The rear end of a robot's hollow arm needs closing against dust and covering against bumps, on 300 robots a year. The arm is 180 mm wide with upright sides to 125 mm, then slopes in to a flat top 100 mm wide at 182 mm; its end is cut at 35 degrees, so that the underside is longest, and from that lower rear edge two M4 threads lie 161 and 241 mm forward on the top's centreline. On the right side, seen from the arm's front (the left, if one faces the slanted end), a belt clamp stands out 11 mm, from 3 to 53 mm forward of the same edge and up to 14 mm above the underside.

The slanted end wall meets the top and two slopes at odd angles, and the two sides square. Bent sheet would need welded corners, so I mould it in ASA, which is tough and keeps its colour in daylight. At 300 a year the tool must stay simple: two halves that part along the rim, no slides. The two screw holes are therefore drilled afterwards.

It is drawn square to the slanted end wall. The top then leans 35 degrees to the draw and releases by itself; only the upright flanks need draft, 1 degree.

The wall is 3 mm, with 0.4 mm of play round the arm; on the sides the draft widens it to 0.9 mm at the lip's edge, and to about 3 mm at the front of the slopes' lower edges. The cap reaches about 140 mm forward over the top, where the two M4 screws hold it, and laps the sides by only a lip of up to 33 mm. A notch in the lower corner on the belt clamp's side, about 17 mm high, leaves room for the clamp.

The model, in build123d:

```python
"""Arm cap."""

import math
from build123d import *

CLEAR = {3: 3.4, 4: 4.5, 5: 5.5, 6: 6.6, 8: 9, 10: 11, 12: 13.5, 16: 18}


def grid(firsts, seconds):
    return [(a, b) for a in firsts for b in seconds]


def both(size, middle=0):
    return (middle - size, middle + size)


ARM_W, ARM_H, ARM_SIDE, ARM_TOP_W = 180, 182, 125, 100
ARM_L, ARM_SLANT = 1246, 35  # length along the underside, and the slant of the end in degrees
CAP_WALL, CAP_PLAY, CAP_REACH, CAP_LIP, CAP_DRAFT = 3, 0.4, 140, 30, 1
CAP_TOP, CAP_SCREWS = ARM_H + CAP_WALL + CAP_PLAY, grid((0,), (1005, 1085))
DOWN = (Align.CENTER, Align.CENTER, Align.MAX)
WAYS = {"+x": (1, 0, 0), "-x": (-1, 0, 0), "+y": (0, 1, 0), "-y": (0, -1, 0), "+z": (0, 0, 1), "-z": (0, 0, -1)}


def spots(way, at, points):
    """Places on the face that looks that way and lies at that coordinate; points are the other two coordinates, in the order x, y, z."""
    k = "xyz".index(way[1])
    return [Location(Plane((*p[:k], at, *p[k:]), x_dir=(0, 1, 0) if k == 0 else (1, 0, 0), z_dir=WAYS[way])) for p in points]


def block(xs, ys, zs, mode=Mode.ADD):
    with Locations((sum(xs) / 2, sum(ys) / 2, sum(zs) / 2)):
        Box(abs(xs[1] - xs[0]), abs(ys[1] - ys[0]), abs(zs[1] - zs[0]), mode=mode)


def drill(places, d, depth):
    with Locations(*places):
        Cylinder(d / 2, depth, align=DOWN, mode=Mode.SUBTRACT)


def outline(points, radius=0, plane=Plane.XY):
    with BuildSketch(plane) as sketch:
        with BuildLine():
            Polyline(*points, close=True)
        make_face()
        if radius:
            fillet(sketch.vertices(), radius)
    return sketch.sketch


def arm_corners(grow=0, floor=0):
    """The arm's outline across its length, grown at the sides and the top, with its bottom at floor."""
    slope = math.atan2(ARM_H - ARM_SIDE, (ARM_W - ARM_TOP_W) / 2)
    right = [(ARM_W / 2 + grow, floor), (ARM_W / 2 + grow, ARM_SIDE + grow * math.tan(math.pi / 4 - slope / 2)), (ARM_TOP_W / 2 + grow * math.tan(slope / 2), ARM_H + grow)]
    return right + [(-x, z) for x, z in right[::-1]]


ARM_END = Plane((0, ARM_L, 0), x_dir=(-1, 0, 0), z_dir=(0, math.cos(math.radians(ARM_SLANT)), math.sin(math.radians(ARM_SLANT))))
TO_CAP = ARM_END.location.inverse()
arm_back = lambda z: ARM_L - z * math.tan(math.radians(ARM_SLANT))
CAP_RIM = [(arm_back(ARM_H) - CAP_REACH + 12, 200), (arm_back(ARM_H) - CAP_REACH - 30, ARM_SIDE - 4), (arm_back(ARM_SIDE) - CAP_LIP, ARM_SIDE - 4),
           (arm_back(45) - CAP_LIP / 2, 45), (arm_back(25), 25), (ARM_L, 0), (ARM_L + 20, 0)]
CAP_SIDE = Plane(TO_CAP * Plane.YZ.location)


def cap_form(wall):
    """The cap's inside, or with its wall its outside: the arm's end, with draft on the flanks."""
    with BuildPart() as form:
        extrude(outline(arm_corners(CAP_PLAY + wall, -60), plane=Plane(TO_CAP * Plane.XZ.offset(-ARM_L - 60).location)), 400, dir=ARM_END.to_local_coords(ARM_END.origin + Vector(0, -1, 0)))
        split(bisect_by=Plane.XY.offset(wall), keep=Keep.BOTTOM)
        draft(form.faces().filter_by(Axis.X), Plane.XY, CAP_DRAFT)
        fillet([edge for edge in form.edges() if edge.length > 100 and abs((edge % 0).Z) > 0.7 and (ARM_END.from_local_coords(edge @ 0.5)).Z > ARM_SIDE - 10], 3 + wall)
    return form.part


def cap_moulding():
    """From the middle of the arm's lower rear edge: y runs up the slanted end, z points out of it, and the belt clamp lies toward -x.
    The cap reaches forward over the arm's top and shoulders."""
    with BuildPart() as cap:
        add(cap_form(CAP_WALL))
        add(cap_form(0), mode=Mode.SUBTRACT)
        extrude(outline(CAP_RIM + [(ARM_L + 20, 200)], plane=CAP_SIDE), ARM_W, both=True, mode=Mode.INTERSECT)
        block((-ARM_W, 5 - ARM_W / 2), (-10, 21), both(2 * CAP_WALL), Mode.SUBTRACT)  # room for the belt clamp
    return cap.part


with BuildPart() as cap:
    add(cap_moulding())
    drill([TO_CAP * at for at in spots("+z", CAP_TOP, CAP_SCREWS)], CLEAR[4], 2 * CAP_WALL)

result = cap.part
```
